An upright shaft carries a robot vacuum's drive from its gearbox down to the wheels. Heights are from the floor. A level axle passes beneath, its top at 9.0 mm, and a motor lies across above, its underside at 28.8 mm. The shaft turns in bushes at 18.5 to 20.3 and 27.0 to 28.8 mm. It drives a nylon pinion at 11.15 to 13.95 mm, whose tooth roots are 4 mm across, and is driven by a nylon gear at 20.4 to 26.8 mm. The wheel carrier swivels on it below and above the pinion. Torque is 48 mN·m in a stall, and the tyres pull sideways with 0.6 N at floor level. For 200,000 robots a year.

The pinion sets the diameter. A 2 mm shaft leaves 1 mm of nylon under the tooth roots, and a thicker one would leave less to withstand the press fit. At 2 mm the stall torque gives 16 × 48/(π × 2³) = 31 MPa in shear. The side pull adds 0.6 × 18.5 = 11 N·mm, or 14 MPa in bending. Plain low-carbon steel carries both easily.

The length is 19 mm, from 9.3 to 28.3 mm. That leaves 0.3 mm over the axle and 0.5 mm under the motor.

With one diameter throughout, it is drawn wire cut to length, with 0.2 mm chamfers to start the presses. The two driven seats are knurled to 2.1 mm to hold the torque. The knurls still pass running bores of 2.15 mm, so the shaft can be pushed through the carrier and the lower bush. Nickel plating keeps off rust.

The part in FreeCAD (millimetres):

```python
"""Turret shaft. Its foot is at z = 0, which is 9.3 above the floor.
It is drawn smooth; the knurls, 2.1 across, go at z = 1.85 to 4.65 for the pinion and 11.1 to 17.5 for the gear."""

import FreeCAD as App
import Part
from FreeCAD import Vector

PIN_D = 2
SHAFT_L = 19


def turned(profile):
    """A profile of (radius, height) turned about the Z axis."""
    points = [Vector(r, 0, z) for r, z in profile]
    face = Part.Face(Part.makePolygon(points + points[:1]))
    return face.revolve(Vector(0, 0, 0), Vector(0, 0, 1), 360)


def rod_profile(diameter, length):
    r = diameter / 2
    return [(0, 0), (r - 0.2, 0), (r, 0.2), (r, length - 0.2), (r - 0.2, length), (0, length)]


diameter = PIN_D
length = SHAFT_L

result = turned(rod_profile(diameter, length))
Part.show(result)
```
